Design the beam that carries one rotor of a heavy-lift quadcopter. Measured from the aircraft's centre, two flat plates clamp it out to 86 mm, with M4 screws at 31 and 65 mm. Its inner end slides into a slot 16.1 mm wide that ends at 15.95 mm, and must pass a screw head of 5.7 mm diameter at 21.6 mm. The motor axis is at 323.5 mm: four M4 screws on a 30 mm circle, at 45° to the beam. Other motors use M3 on 19 mm and may need a 10 mm hole for their shaft end. A speed controller is tied round the beam at 247 mm, on a seat 20 mm wide. The rotor lifts 60 N at most. It works outdoors, and 4,000 are needed a year.

Bending decides this part. A 20 x 10 mm bar of 7075-T6 sees 60 N x 258.5 mm = 15.5 N m at the outer root screw. With the 4.2 mm hole taken out, that gives 59 MPa, far below yield. Beyond the plates it bends 2.2 mm at the motor; 8 mm plate would bend 4.4 mm, so it stays at 10.

A flat bar can be routed from plate in one outline, with all holes drilled square to it. It widens to 33 mm at the motor, which leaves at least 3.1 mm of metal outside the M4 holes. The second hole pattern and a 10.5 mm centre hole take the other motors.

The inner end narrows to a 16 mm tongue. A fork 6.6 mm wide in it clears the screw head by 0.45 mm all round. Edges are chamfered 0.5 mm for hands and leads. A 3.5 mm hole lies at 200 mm.

CAD program (CadQuery, mm):

```python
"""Arm."""

import math
import cadquery as cq

WHEELBASE = 647
ROTOR_R = WHEELBASE / 2
ARM_T = 10
M3_HOLE = 3.2
M4_HOLE = 4.2
ARM_W, ARM_HEAD_W, ARM_EDGE = 20, 33, 0.5
ARM_FLARE, ARM_HEAD, ARM_POINT = 293, (312, 334), 367.5
ARM_SCREWS = (31, 65)
TONGUE_W, TONGUE_START, TONGUE_END, FORK_W = 16, 16, 38, 6.6
BRACE_HOLE_AT, BRACE_HOLE = 200, 3.5
MOTOR_PCD, SMALL_PCD, MOTOR_RELIEF = 30, 19, 10.5  # standard motor faces: M4 on 30, M3 on 19
STACK = 30.5


def outline(corners):
    """A sketch through corners (x, y, radius)."""
    points = [corner[:2] for corner in corners]
    sketch = cq.Sketch().polygon(points + points[:1])
    for x, y, radius in corners:
        if radius:
            sketch.reset().vertices(cq.selectors.NearestToPointSelector((x, y, 0))).fillet(radius)
    return sketch.reset()


def flipped(corners, sx=1, sy=1):
    return [(sx * x, sy * y, radius) for x, y, radius in corners]


side = [(TONGUE_START, FORK_W / 2, 1), (TONGUE_START, TONGUE_W / 2, 1), (TONGUE_END, TONGUE_W / 2, 4), (TONGUE_END + 4, ARM_W / 2, 4),
        (ARM_FLARE, ARM_W / 2, 70), (ARM_HEAD[0], ARM_HEAD_W / 2, 14), (ARM_HEAD[1], ARM_HEAD_W / 2, 10)]
fork = [(STACK / math.sqrt(2) + FORK_W / 2, FORK_W / 2, FORK_W / 2 - 0.1)]  # clears the screw head at 21.6 mm, a corner of a 30.5 mm square round the aircraft's centre
arm = (
    cq.Workplane("XY")
    .placeSketch(outline(fork + side + [(ARM_POINT, 0, 3.5)] + flipped((fork + side)[::-1], sy=-1)))
    .extrude(ARM_T)
    .faces("|Z")
    .edges()
    .chamfer(ARM_EDGE)
)
arm = (
    arm.faces(">Z")
    .workplane(origin=(0, 0, 0))
    .pushPoints([(r, 0) for r in ARM_SCREWS])
    .hole(M4_HOLE)
    .pushPoints([(BRACE_HOLE_AT, 0)])
    .hole(BRACE_HOLE)
)
arm = (
    arm.faces(">Z")
    .workplane(origin=(ROTOR_R, 0, 0))
    .pushPoints([(0, 0)])
    .hole(MOTOR_RELIEF)
    .polarArray(MOTOR_PCD / 2, 45, 360, 4)
    .hole(M4_HOLE)
    .polarArray(SMALL_PCD / 2, 45, 360, 4)
    .hole(M3_HOLE)
)

result = arm
```
